A gas spring helps a robot's shoulder motor, and its lower end needs a pivot on the robot's head. The head offers a flat vertical face with four M16 threads, 23 mm deep. Measured from the pivot axis, which is square to that face, they lie at (−48, −85), (−48, −120), (−8, −109) and (24, −85) mm, forward and up being positive.

The spring pushes with 8 kN in a plane 46 mm behind the face. Its trunnion comes out past the face. It is Ø50 up to a shoulder 9 mm outside the face and Ø40 from there to its end at 78 mm, threaded M40x1.5 for a nut that seats at 67. Run it in two opposed 32008 tapered bearings (40 x 68 x 19), greased for life's worth of slow swinging and closed against fibre dust. Yearly need: 1,500.

The spring hangs on the inner side, so the trunnion is a cantilever and its bearings should be far apart. Between shoulder and nut their middles can be 39 mm apart. The inner one then carries 8 × (46 + 57.5) / 39 = 21 kN and the outer one 13.

A boss, Ø100 at its root and 87 high, holds both in Ø68 seats, with 13 mm of wall or more below its rounded rim. A Ø60 bore between them leaves a shoulder for each outer ring. The inner seat runs on to the joint face and takes a lip seal; the outer one takes a cap over the nut. A plugged M10x1 hole leads grease in between.

The foot, 27 mm thick and 25 under the screw heads, reaches down to the four screws. The push twists it by about 8 × 0.10 = 0.8 kN·m, and friction holds 4 × 110 × 0.15 × 0.032 = 2.1. I cast it in ductile iron round one core, then face, bore and drill it.

The model, in build123d:

```python
"""Balancer bracket. The joint face lies on z = 0 and the pivot on the z axis, which points out from the head; x is forward and y is up."""

import math
from collections import namedtuple
from functools import cache
from build123d import *

MIDDLE = [(0, 0)]
Seat = namedtuple("Seat", "d top floor at cored fit", defaults=(MIDDLE, 0, False))  # round recess; a fit has a lead-in
Pad = namedtuple("Pad", "w h top floor at r", defaults=(MIDDLE, 11))  # flat or pocket with round corners
Drilled = namedtuple("Drilled", "d top floor at", defaults=(MIDDLE,))
Tapped = namedtuple("Tapped", "d top floor at pitch", defaults=(MIDDLE, None))
Countersunk = namedtuple("Countersunk", "d top floor at head")
Groove = namedtuple("Groove", "inner outer top floor at", defaults=(MIDDLE,))  # undercut ring; inner 0: in a bore
Spigot = namedtuple("Spigot", "inner outer top floor at", defaults=(MIDDLE,))  # the ring cut away round a pilot, which has a lead-in
PITCH = {3: 0.5, 4: 0.7, 5: 0.8, 6: 1, 8: 1.25, 10: 1.5, 12: 1.75, 16: 2, 20: 2.5}
LEAD_IN = 0.5
TIGHT = 0.03
STOCK = 3
DRAFT = 2


def polar(r, angle, at=(0, 0)):
    return at[0] + r * math.cos(math.radians(angle)), at[1] + r * math.sin(math.radians(angle))


BALANCER_FOOT = (292, 348)
NOSE_BOLTS = [(244, 263), (244, 228), (284, 239), (316, 263)]
NOSE_T, NOSE_R, NOSE_BOSS, NOSE_CORE = 25, 54, (100, 87), 50
FOOT_BEARINGS = (9, 48)
FOOT_BEARING_W = 19
NOSE_GREASE = Tapped(10, 49, 28, [(0, 38)], 1)
NOSE_HOLES = [(x - BALANCER_FOOT[0], z - BALANCER_FOOT[1]) for x, z in NOSE_BOLTS]
NOSE_OUTLINE = [(-68, -69, 20), (-68, -151, 14), (46, -114, 14)]
NOSE_CUTS = {"-Z": [Pad(180, 380, -2 * STOCK, 0, [(-10, -45)], 41), Seat(68 - TIGHT, 0, FOOT_BEARINGS[0] + FOOT_BEARING_W, cored=NOSE_CORE, fit=True),
                    Seat(60, FOOT_BEARINGS[0] + FOOT_BEARING_W, FOOT_BEARINGS[1] + 1, cored=NOSE_CORE), Drilled(17.5, 0, NOSE_T + 3, NOSE_HOLES)],
             "+Z": [Seat(NOSE_BOSS[0], NOSE_BOSS[1] + STOCK, NOSE_BOSS[1]), Seat(68 - TIGHT, NOSE_BOSS[1], FOOT_BEARINGS[1], cored=NOSE_CORE, fit=True),
                    Seat(27, NOSE_T + 2, NOSE_T, NOSE_HOLES)]}


def spot(side, at, level):
    """The point at that level of a side's axis."""
    point = list(at)
    point.insert("XYZ".index(side[-1]), level)
    return Vector(*point)


def way(side):
    return spot(side, (0, 0), -1 if side[0] == "-" else 1)


def facing(side, level=0, at=(0, 0)):
    """A place whose z axis points to that side."""
    return Location(Plane(spot(side, at, level), x_dir=(0, 1, 0) if side[1] == "X" else (1, 0, 0), z_dir=way(side)))


def across(axis, level=0):
    return {"X": Plane.YZ.offset(level), "Y": Plane.XZ.offset(-level), "Z": Plane.XY.offset(level)}[axis]


def outline(points, plane=Plane.XY):
    """A polygon; a third number rounds that corner."""
    with BuildSketch(plane) as sketch:
        Polygon(*[p[:2] for p in points], align=None)
        for p in points:
            if len(p) > 2:
                fillet(sketch.vertices().sort_by_distance((*p[:2], 0))[0], p[2])
    return sketch.sketch


def discs(d, at=MIDDLE, plane=Plane.XY, bore=0):
    with BuildSketch(plane) as sketch:
        with Locations(*at):
            Circle(d / 2)
            if bore:
                Circle(bore / 2, mode=Mode.SUBTRACT)
    return sketch.sketch


def panels(w, h, r=0, at=MIDDLE, plane=Plane.XY):
    with BuildSketch(plane) as sketch:
        with Locations(*at):
            if 2 * r == min(w, h):
                SlotOverall(max(w, h), 2 * r, rotation=90 * (h > w))
            elif r:
                RectangleRounded(w, h, r)
            else:
                Rectangle(w, h)
    return sketch.sketch


def lug(r, points, plane=Plane.XY):
    """A circle about the origin that runs out along its tangents into a polygon, given anticlockwise."""
    first, last = (polar(r, math.degrees(math.atan2(p[1], p[0]) + sign * math.acos(r / math.hypot(*p[:2])))) for p, sign in ((points[0], -1), (points[-1], 1)))
    with BuildSketch(plane) as sketch:
        add(outline([first, *points, last, (0, 0)]))
        Circle(r)
    return sketch.sketch


def pitch_of(thread):
    return thread.pitch or PITCH[thread.d]


def edge_ring(r, size):
    """What a chamfer takes off the end of a pilot."""
    with BuildPart() as part:
        revolve(outline([(r - size, 0), (r + size, 0), (r + size, -2 * size)], Plane.XZ), Axis.Z)
    return part.part


def machine(cuts):
    """Cuts a table of features into the part that is being built."""
    for side, features in cuts.items():
        down = -way(side)
        for f in features:
            mouth, depth = across(side[1], f.top), abs(f.top - f.floor)
            if isinstance(f, Pad):
                shape = panels(f.w, f.h, f.r, f.at, mouth)
            elif isinstance(f, (Groove, Spigot)):
                shape = discs(f.outer, f.at, mouth, f.inner)
            else:
                shape = discs(f.d, f.at, mouth)
            extrude(shape, depth, dir=down, mode=Mode.SUBTRACT)
            if isinstance(f, Tapped):
                extrude(discs(f.d - pitch_of(f), f.at, mouth), depth + 2 * pitch_of(f), dir=down, mode=Mode.SUBTRACT)
            if isinstance(f, Countersunk) or isinstance(f, Seat) and f.fit:
                edge = LEAD_IN if isinstance(f, Seat) else (f.head - f.d) / 2
                with Locations(*[facing(side, f.top, at) for at in f.at]):
                    Cone(f.d / 2 - LEAD_IN, f.d / 2 + edge, edge + LEAD_IN, align=(Align.CENTER, Align.CENTER, Align.MAX), mode=Mode.SUBTRACT)
            if isinstance(f, Spigot):
                with Locations(*[facing(side, f.top, at) for at in f.at]):
                    add(edge_ring(f.inner / 2, 2 * LEAD_IN), mode=Mode.SUBTRACT)


def drafted(shape, height, edge=0, draft=DRAFT):
    """A drafted slab on a sketch, with its far edge rounded; a negative height goes behind the sketch."""
    plane = Plane(shape.face().center(), z_dir=shape.face().normal_at())
    with BuildPart() as part:
        extrude(shape.face().moved(plane.location.inverse()), abs(height), taper=draft)
        if edge:
            fillet(part.faces().sort_by(Axis.Z)[-1].edges(), edge)
        if height < 0:
            mirror(about=Plane.XY, mode=Mode.REPLACE)
    return part.part.moved(plane.location)


@cache
def balancer_bracket_skin():
    with BuildPart() as part:
        add(drafted(lug(NOSE_R, NOSE_OUTLINE, across("Z", -STOCK)), NOSE_T + STOCK + 2, 2))
        add(drafted(discs(NOSE_BOSS[0]), NOSE_BOSS[1] + STOCK, 8))
    return part.part


skin = balancer_bracket_skin()
hollow = None
cuts = NOSE_CUTS
holes = {"+X": [NOSE_GREASE]}

with BuildPart() as part:
    add(skin)
    if hollow:
        add(hollow, mode=Mode.SUBTRACT)
    machine(cuts)
    machine(holes or {})

result = part.part
```
